Design the back of a robot's left hand, a cover that also keeps things in place. Datum: a runs outward from the palm's flat split face, h from the knuckle axis toward the wrist, y across the hand.

Four finger servos lie in beds in the palm, from h = 18 to 64, flush with the split face. They push along h with up to 170 N, which the palm takes; the back only has to stop them from lifting out.

Two loose pins, each 80 mm long and centred on the hand, run through the knuckles: one of 3 mm at a = -13, h = 0, and one of 2 mm at a = -19, h = 5. They must not wander out sideways, yet must slide out for repair once your piece is off.

The palm has screw places at y = ±19, h = 73, and its raised cuff starts at h = 79. The hand's outer form is given, 84 mm wide. 20 a year.

The back does three jobs at once: it covers, holds the servos down and shuts the pins in. Printed in PA12 it can be one piece at this number.

Its inner side is flat and lies on the split face, so it rests on all four servos. Outside it follows the hand's form, about 4 mm thick near the knuckles and 20 near the wrist. It ends 0.3 mm before the cuff.

Two ears, 2 mm thick, reach down past the knuckles on either side and cover the ends of both pins. They stand 0.3 mm off the pin ends, so the pins can't wander but don't bind. With the back off, both pins slide out.

Two tapping screws hold it at the wrist end. Their heads sit deep in bores with 3 mm of plastic beneath.

Alone, these two wouldn't be enough, as nothing would hold the knuckle end down. Friction of 0.15 x 170 = 25 N at a rod's tip, at h = 4, can lift its servo's lower end with 25 x 60 / 46 = 33 N. Four of them would prise at the screws, 5.7 mm from the back's edge, with 4 x 33 x 60.7 / 5.7 = 1.4 kN, or 0.7 kN each: too much for a 2.9 mm thread in printed nylon to bear grip after grip. So two more such screws hold the knuckle end, at y = ±19, h = 16.5. They stand beside the load and take nearly all of it: 4 x 33 / 2 = 66 N each, or 1 MPa round 7.5 mm of thread. With 2 mm of plastic beneath, their heads end flush with the surface, and 1.4 mm of nylon is left between their bores and the back's end. The palm's designer is asked for two holes to match, 2.3 mm wide and 10 deep, between the servo beds.
 A shallow V-shaped line decorates the surface. The nylon is black and stays unpainted, as paint would soon wear off a hand.

The model, in build123d:

```python
"""Hand back left."""

import functools
import math
from bisect import bisect
from dataclasses import dataclass, replace
from itertools import accumulate
from build123d import *

KNUCKLE_Z = -168
SEAM = 0.3  # gap between the back and the palm's cuff
SCORE, SCORE_WIDTH = 0.6, 0.8  # panel lines in the covers
FAR = 400  # beyond any piece
METRIC = {
    2: (0.4, 1.6, 2.4, 3.8, 4.4, 1.5),
    2.5: (0.45, 2.05, 2.9, 4.5, 5.2, 2),
    2.9: (1.1, 2.3, 3.4, 5.5, 6.2, 2),  # thread-forming, for plastics
    3: (0.5, 2.5, 3.4, 5.5, 6.2, 2.5),
    4: (0.7, 3.3, 4.5, 7, 7.6, 3),
    5: (0.8, 4.2, 5.5, 8.5, 9.4, 4),
    6: (1, 5, 6.6, 10, 11, 5),
}
PALM = ((-156, -14, 15, -42, 42, 6), (-130, -17, 19, -42, 42, 4.5), (-104, -21, 24, -40, 40, 3.4), (-88, -31, 32, -34, 34, 2.2), (-68, -33, 33, -33, 33, 2))


def polar(radius, angle):
    return radius * math.cos(math.radians(angle)), radius * math.sin(math.radians(angle))


def grid(us, vs):
    return tuple((u, v) for u in us for v in vs)


def disc(diameter, u=0, v=0):
    return Face(Wire.make_circle(diameter / 2, Plane((u, v, 0))))


def outline(*corners):
    """A polygon of corners (u, v), or (u, v, radius) where they are rounded."""
    points, turns = [Vector(c[0], c[1]) for c in corners], []
    for k, (corner, at) in enumerate(zip(corners, points)):
        back, on = (points[k - 1] - at).normalized(), (points[(k + 1) % len(points)] - at).normalized()
        if len(corner) < 3 or not corner[2]:
            turns.append((at,))
            continue
        radius, half = corner[2], math.acos(back.dot(on)) / 2
        crest = at + (back + on).normalized() * (radius / math.sin(half) - radius)
        turns.append((at + back * radius / math.tan(half), crest, at + on * radius / math.tan(half)))
    return closed(turns)


def closed(turns):
    """A face from corners and three-point arcs, joined by straight lines."""
    edges = []
    for turn, following in zip(turns, turns[1:] + turns[:1]):
        if len(turn) == 3:
            edges.append(Edge.make_three_point_arc(*turn))
        if (following[0] - turn[-1]).length > 1e-6:
            edges.append(Edge.make_line(turn[-1], following[0]))
    return Face(Wire(edges))


def symmetric(*corners):
    """An outline from its corners on the +u side."""
    return outline(*corners, *((-c[0], *c[1:]) for c in reversed(corners) if c[0]))


def oblong(u0, u1, v0, v1, radius=0):
    return outline((u0, v0, radius), (u1, v0, radius), (u1, v1, radius), (u0, v1, radius))


def hull(*circles):
    """The outline that runs anticlockwise round circles (u, v, radius); a negative radius makes a hollow."""
    normals = []
    for a, b in zip(circles, circles[1:] + circles[:1]):
        du, dv = b[0] - a[0], b[1] - a[1]
        normals.append(math.degrees(math.atan2(dv, du) - math.acos((a[2] - b[2]) / math.hypot(du, dv))))
    turns = []
    for k, (u, v, radius) in enumerate(circles):
        sweep = (normals[k] - normals[k - 1]) % 360 - 360 * (radius < 0)
        shares = (0, 0.5, 1) if radius else (0,)
        turns.append(tuple(Vector(u, v) + Vector(polar(radius, normals[k - 1] + sweep * s)) for s in shares))
    return closed(turns)


def across(axis, at=0):
    """The sketch plane across an axis: u, v are y, z across "x"; x, z across "y"; x, y across "z"."""
    if isinstance(axis, Plane):
        return axis.offset(at)
    return {"x": Plane.YZ, "y": Plane.XZ, "z": Plane.XY}[axis].offset(-at if axis == "y" else at)


def prism(axis, sketch, start=-FAR, end=FAR):
    return Solid.extrude(across(axis, start) * sketch, across(axis, end).origin - across(axis, start).origin)


def pad(axis, sketch, start=-FAR, end=FAR, mode=Mode.ADD):
    """Extrudes one sketch or several between two places on an axis."""
    run = across(axis, end).origin - across(axis, start).origin
    faces = [across(axis, start) * face for face in (sketch if isinstance(sketch, list) else [sketch])]
    extrude(faces, run.length, dir=run.normalized(), mode=mode)


def pocket(axis, sketch, start=-FAR, end=FAR):
    pad(axis, sketch, start, end, Mode.SUBTRACT)


def keep(axis, sketch, start=-FAR, end=FAR):
    pad(axis, sketch, start, end, Mode.INTERSECT)


def cut(*solids):
    add(list(solids), mode=Mode.SUBTRACT)


def holes(axis, diameter, points, start=-FAR, end=FAR):
    pocket(axis, [disc(diameter, *point) for point in points], start, end)


UPRIGHT = Plane((0, 0, 0), (0, 0, 1), (0, 1, 0))  # rows are z, x0, x1, y0, y1
SIDEWAYS = Plane.XY  # rows are x, y0, y1, z0, z1
FORE_AFT = Plane((0, 0, 0), (0, 1, 0), (1, 0, 0))  # rows are y, z0, z1, x0, x1


def station(x, y0, y1, z0, z1, n, mid):
    """The outline across X at x, widest at height mid. n: 2 an ellipse, 3 full, 6 nearly square; one for each half."""
    y, half, edges = (y0 + y1) / 2, (y1 - y0) / 2, []
    for high, power in zip((z1 - mid, z0 - mid), n):
        turns = [k * math.pi / 400 for k in range(401)]
        rise = [abs(math.sin(t)) ** (2 / power) if 0 < k < 400 else 0 for k, t in enumerate(turns)]
        wide = [math.copysign(abs(math.cos(t)) ** (2 / power), math.cos(t)) for t in turns]
        fine = [(x, y + half * w, mid + high * r) for w, r in zip(wide, rise)]
        run = [0, *accumulate(math.dist(a, b) for a, b in zip(fine, fine[1:]))]
        points = [Vector(fine[0])]
        for s in (run[-1] * k / 14 for k in range(1, 14)):
            i = bisect(run, s) - 1
            points.append(Vector(fine[i]) + (Vector(fine[i + 1]) - Vector(fine[i])) * ((s - run[i]) / (run[i + 1] - run[i])))
        ways = [Vector(0, 0, math.copysign(run[-1] / 14, way * high)) for way in (1, -1)]
        edges.append(Edge.make_spline([*points, Vector(fine[-1])], ways, parameters=list(range(15)), scale=False))
    return Wire(edges)


def rounded(row, depth, how):
    """Rows that close an end over depth: a "dome", a "barrel" about the first cross axis, or "flat" with a round edge."""
    x, y0, y1, z0, z1, n, mid = row
    y, out = (y0 + y1) / 2, []
    for f in (0.12, 0.2, 0.3, 0.4, 0.5, 0.6, 0.7, 0.8, 0.87, 0.93, 0.97, 0.99, 1):
        fy, fz = {"dome": (f, f), "barrel": (1, f), "flat": (1, 1)}[how]
        edge = abs(depth) * (1 - f) * (how == "flat")
        sizes = y + (y0 - y) * fy + edge, y + (y1 - y) * fy - edge, mid + (z0 - mid) * fz + edge, mid + (z1 - mid) * fz - edge
        out.append((x + depth * (1 - math.sqrt(1 - f * f)), *sizes, n, mid))
    return out


def even(rows):
    """Rows at even steps, on curves that pass through the given ones and never overshoot them."""
    flat = [(*r[:5], *(r[5] if isinstance(r[5], tuple) else (r[5], r[5])), r[6]) for r in rows]
    steps = [math.hypot(b[0] - a[0], max(abs(v - u) for u, v in zip(a[1:5], b[1:5]))) for a, b in zip(flat, flat[1:])]
    rates = [[(v - u) / h for u, v in zip(a, b)] for a, b, h in zip(flat, flat[1:], steps)]
    between = ([2 * p * q / (p + q) if p * q > 0 else 0 for p, q in zip(a, b)] for a, b in zip(rates, rates[1:]))
    slopes, out, count = [rates[0], *between, rates[-1]], [], min(max(round(sum(steps) / 14), 12), 36)
    for i in range(count):
        s, k = i * sum(steps) / (count - 1), 0
        while k < len(steps) - 1 and s > steps[k]:
            s, k = s - steps[k], k + 1
        t, h = s / steps[k], steps[k]
        blend = (1 + 2 * t) * (1 - t) ** 2, t * t * (3 - 2 * t), t * (1 - t) ** 2 * h, t * t * (t - 1) * h
        r = [sum(w * v for w, v in zip(blend, four)) for four in zip(flat[k], flat[k + 1], slopes[k], slopes[k + 1])]
        out.append((*r[:5], (r[5], r[6]), r[7]))
    return out


@functools.cache
def body(rows, wall=0, start=None, end=None, along="z"):
    """A smooth solid through rows (place, two ranges across, n, mid). With wall, the room inside; negative, a skin over it.

    start, end: (depth, how) rounds that end, "shut" closes it flat, and None leaves the room open there.
    """
    rows = [(*r[:6], r[6] if len(r) > 6 else (r[3] + r[4]) / 2) for r in rows]
    near = [(rows[max(k - 1, 0)], rows[min(k + 1, len(rows) - 1)]) for k in range(len(rows))]
    insets = [[wall * min(math.hypot(1, (b[i] - a[i]) / (b[0] - a[0])), 3) for i in range(1, 5)] for a, b in near]
    rows = [(r[0], r[1] + i[0], r[2] - i[1], r[3] + i[2], r[4] - i[3], *r[5:]) for r, i in zip(rows, insets)]
    for way, how in ((1, start), (-1, end)):
        first, *rest = rows[::way]
        first = (first[0] + way * (wall if how else -(wall > 0)), *first[1:])
        closing = rounded(first, way * max(how[0] - wall, 1), how[1]) if isinstance(how, tuple) else [first]
        rows = (closing + rest)[::way]
    plane = {"x": SIDEWAYS, "y": FORE_AFT, "z": UPRIGHT}[along]
    return Solid.make_loft([plane * station(*r) for r in even(rows)])


def score(band, under):
    """A panel line: what a band takes out of a cover's skin, down to the body under it."""
    cut(*(band - under).solids())


@dataclass(frozen=True)
class Screws:
    """A pattern of screws across an axis. Their heads bear at head, and their threads begin at joint."""

    size: float
    length: float
    axis: object
    points: tuple
    head: float
    joint: float
    kind: str = "Cap"

    @property
    def way(self):
        return math.copysign(1, self.joint - self.head)

    @property
    def depth(self):
        """The tap goes one and a half pitches past the screw's tip."""
        return math.ceil(2 * (self.length - abs(self.joint - self.head) + 1.5 * METRIC[self.size][0])) / 2

    @property
    def piece(self):
        size = f"{self.size:g}x{self.length:g}"
        return f"Tapping screw {size}" if self.kind == "Tapping" else f"{self.kind} screw M{size}, thread lock"

    @property
    def outward(self):
        return (across(self.axis, self.head).origin - across(self.axis, self.joint).origin).normalized()

    def spots(self, at):
        return [across(self.axis, at).from_local_coords((u, v, 0)) for u, v in self.points]

    def threads(self):
        ends = zip(self.spots(self.joint), self.spots(self.joint + self.way * self.depth))
        return [{"male": False, "d": self.size, "pitch": METRIC[self.size][0], "from": list(a), "to": list(b)} for a, b in ends]

    def opposite(self, about=0):
        """The same pattern, put in from the other side."""
        return replace(self, head=2 * about - self.head, joint=2 * about - self.joint)


def clearance(screws, counterbore=0):
    _, _, clear, _, wide, _ = METRIC[screws.size]
    holes(screws.axis, clear, screws.points, screws.head, screws.joint + screws.way * 0.1)
    if counterbore:
        holes(screws.axis, wide, screws.points, screws.head, screws.head - screws.way * counterbore)


KNUCKLE_X = -2
FINGER_LEVER = 8
KNUCKLE_PIN = 80
DRIVE_PIN, ANCHOR_PIN, TIP_PIN = (polar(FINGER_LEVER, angle) for angle in (30, 140, 13))  # linkage
PUSHER_X = 7
PUSHER = (12, 14)
PALM_SPLIT = KNUCKLE_X + PUSHER_X + PUSHER[0] / 2
PALM_SCREWS = Screws(2.9, 9.5, "x", grid((-19, 19), [-95]), PALM_SPLIT + 3, PALM_SPLIT, "Tapping")
KNUCKLE_SCREWS = replace(PALM_SCREWS, points=grid((-19, 19), [KNUCKLE_Z + 16.5]), head=PALM_SPLIT + 2)  # they take the servos' lift, where the back is thin


@functools.cache
def make_hand_back():
    """Holds the finger servos down; its two ears shut the knuckle pins in, which slide out once it is off.

    From the brief's datum: x = a + 11, z = h - 168, and y is the same.
    """
    anchor = KNUCKLE_X + ANCHOR_PIN[0], KNUCKLE_Z + ANCHOR_PIN[1]
    ear = hull((KNUCKLE_X, KNUCKLE_Z, 4), (PALM_SPLIT + 1, KNUCKLE_Z + 9, 2.5), (*anchor, 3))
    with BuildPart() as back:
        add(body(PALM))
        score(prism("x", symmetric((0, -119), (14, -86), (14 + SCORE_WIDTH, -86), (0, -121)), PALM_SPLIT, FAR), body(PALM, SCORE))
        keep("x", oblong(-60, 60, -FAR, -89 - SEAM), PALM_SPLIT, FAR)
        for way in 1, -1:
            pad("y", ear, way * (KNUCKLE_PIN / 2 + 0.3), way * (KNUCKLE_PIN / 2 + 2.3))
            pad("y", oblong(PALM_SPLIT, PALM_SPLIT + 3, KNUCKLE_Z + 9, KNUCKLE_Z + 22), way * 34, way * (KNUCKLE_PIN / 2 + 2.3))
        for screws in PALM_SCREWS, KNUCKLE_SCREWS:
            clearance(screws, 30)
    return back.part


result = make_hand_back()
```
